- Job: joins the two tubes of a scooter's telescopic stem, guides the sliding one and carries its height latch. 60,000 a year.
- Datum: the upper end of the outer tube (30 mm, wall 1.5 mm).
- Inner tube: 23 mm, slides 120 mm. It has a keyway 6 mm wide behind, with its floor 9 mm from the axis. A pin standing in the keyway must be stopped level with the datum.
- Latch: 16 mm wide, from 4 to 42 mm above the datum, on a 3 mm pin 15.5 mm above it and 14.8 mm in front of the axis. Its 6.5 mm spring pushes forward 8 mm above the datum. The latch swings 7.6 degrees.
- A two-part cover needs locating, front and rear, 19.5 mm below the datum.
- Loads: 500 N down at the latch pin; about 460 N sideways from the inner tube at the upper end.
- Height above the datum: at most 65 mm.

The downward load should reach the outer tube without relying on a fastener, so the bush stands on the tube's end. A 32.5 mm deep socket, 0.1 mm under the tube's size, is pressed over it, and cross holes take four 4 mm pins against pull and twist.

Above, the bore is 23.2 mm at the top and widens downward so that the core draws. The tube is therefore guided at the top, 57.5 mm above the joint. There 460 N bends the 30.4 mm neck with about 24 Nm, or 15 MPa before the latch window is cut, so I use PA6-GF30.

A key 5.8 mm wide runs down the bore. It stops twist, and its lower end is the upper travel stop. Two rails flank the window and hold the latch pin; between their lower ends are a stop post and a spring seat with a stud. Two 6.2 mm holes locate the cover between the end flanges. The mould splits along the axis.

CAD program (FreeCAD, mm):

```python
"""Guide bush. z runs up the stem, with 0 at 29.5 mm below the datum, the outer tube's upper end; the front is -y."""

import math
import FreeCAD as App
import Part
from FreeCAD import Vector

DRAFT = 0.55
SLOPE = math.tan(math.radians(DRAFT))
SIDES = (1, -1)
TIGHT = 0.1  # of a moulded socket that is pressed on its tube
OUTER_D = 30
INNER_D = 23
HOUSING_H = 84
SOCKET = 29.5
PEG_Z = 10
PEG_D = 6
BUSH_LOW_R, BUSH_TOP_R, FLANGE_T = 18.2, 15.2, 3
BUSH_PINS = (9, 21)
BUSH_PIN_D = 4
KEY_W = 6
KEY_Y = 9
LATCH_Y = -14.8
LATCH_Z = 45
LATCH_W = 16
LATCH_LOW = -11.2
LATCH_SWING = 7.6
LATCH_BACK = -9.2
LATCH_SPRING_Z = -7.5
LATCH_PIN_D = 3


def turned(*points):
    """The outline of (radius, z) points, turned about z."""
    outline = Part.makePolygon([Vector(r, 0, z) for r, z in points + points[:1]])
    return Part.Face(outline).revolve(Vector(0, 0, 0), Vector(0, 0, 1), 360)


def to_front(shape):
    """The shape, tipped so that its z points to the front and its y up."""
    return shape.rotated(Vector(0, 0, 0), Vector(1, 0, 0), 90)


def rectangle(width, length, x, y, z):
    corners = [(-1, -1), (1, -1), (1, 1), (-1, 1), (-1, -1)]
    return Part.makePolygon([Vector(x + i * width / 2, y + j * length / 2, z) for i, j in corners])


def block(width, length, z0, z1, x=0, y=0):
    """A rib or pad, width x length at z0, that narrows toward z1."""
    less = 2 * abs(z1 - z0) * SLOPE
    return Part.makeLoft(
        [rectangle(width, length, x, y, z0), rectangle(width - less, length - less, x, y, z1)], True, True
    )


def window_outline(y, radius):
    """The window's rounded outline at y; its corner centres stay put as the radius shrinks."""
    half_x, half_z = (LATCH_W + 0.5) / 2 - 2.5, 33 / 2 - 2.5
    corners = []
    for i, (sx, sz) in enumerate(((1, 1), (-1, 1), (-1, -1), (1, -1))):
        centre = Vector(sx * half_x, y, LATCH_Z + 11.4 + sz * half_z)
        angles = [math.radians(90 * i + a) for a in (0, 45, 90)]
        corners.append([centre + Vector(radius * math.cos(a), 0, radius * math.sin(a)) for a in angles])
    edges = []
    for i, corner in enumerate(corners):
        edges.append(Part.LineSegment(corners[i - 1][2], corner[0]).toShape())
        edges.append(Part.Arc(*corner).toShape())
    return Part.Wire(edges)


def bush_bore():
    top, guide, socket = HOUSING_H + FLANGE_T, INNER_D / 2 + 0.1, (OUTER_D - TIGHT) / 2
    return [(0, -FLANGE_T), (socket + 0.5, -FLANGE_T), (socket, -1), (socket, SOCKET),
            (guide + (top - SOCKET) * SLOPE, SOCKET), (guide, top), (0, top)]


def bush_moulding():
    top = HOUSING_H + FLANGE_T
    swing = math.radians(LATCH_SWING)
    pressed_y = LATCH_BACK * math.cos(swing) - LATCH_LOW * math.sin(swing)

    bush = turned(
        (0, -FLANGE_T), (19, -FLANGE_T), (19, 0), (BUSH_LOW_R, 0), (BUSH_LOW_R, SOCKET + 3), (BUSH_TOP_R, SOCKET + 5.5),
        (BUSH_TOP_R, HOUSING_H), (16, HOUSING_H), (16, HOUSING_H + 0.8), (13, top), (0, top),
    )
    rims = [e for e in bush.Edges if isinstance(e.Curve, Part.Circle) and e.Curve.Radius > 18.9]
    bush = bush.makeFillet(0.7, rims)

    # rails that flank the window and carry the latch's pin; its stop post and spring seat
    for s in SIDES:
        bush = bush.fuse(to_front(block(3.8, 58, 4, 19, s * (LATCH_W / 2 + 1.9), LATCH_Z + 2)))
    bush = bush.fuse(to_front(block(6, 3.4, 16, -LATCH_Y - pressed_y, y=LATCH_Z + LATCH_LOW - 2.2)))

    window = Part.makeLoft([window_outline(-22, 2.5), window_outline(-22 + 17, 2.5 - 17 * SLOPE)], True, True)
    bush = bush.cut(window)

    spring_z = LATCH_Z + LATCH_SPRING_Z
    pocket = turned((0, -LATCH_Y), (4, -LATCH_Y), (4.2, 22), (0, 22))
    seat = turned((0, 13), (4, 13), (3.8, -LATCH_Y), (1.9, -LATCH_Y), (1.6, 2.5 - LATCH_Y), (0, 2.5 - LATCH_Y))
    bush = bush.cut(to_front(pocket).translated(Vector(0, 0, spring_z)))
    bush = bush.fuse(to_front(seat).translated(Vector(0, 0, spring_z)))

    bush = bush.cut(turned(*bush_bore()))

    # key
    key_round = Part.makeCylinder(12.9, top - SOCKET, Vector(0, 0, SOCKET))
    bush = bush.fuse(block(KEY_W - 0.2, 5, top, SOCKET, y=KEY_Y + 2.7).common(key_round))

    peg = Part.makeCylinder(PEG_D / 2 + 0.1, 40, Vector(0, -20, PEG_Z), Vector(0, 1, 0))
    latch_pin = Part.makeCylinder(LATCH_PIN_D / 2 + 0.06, 30, Vector(-15, LATCH_Y, LATCH_Z), Vector(1, 0, 0))
    return bush.cut(peg).cut(latch_pin)


bush = bush_moulding()
for z in BUSH_PINS:
    bush = bush.cut(Part.makeCylinder(BUSH_PIN_D / 2, 40, Vector(-20, 0, z), Vector(1, 0, 0)))

result = bush.removeSplitter()
Part.show(result)
```
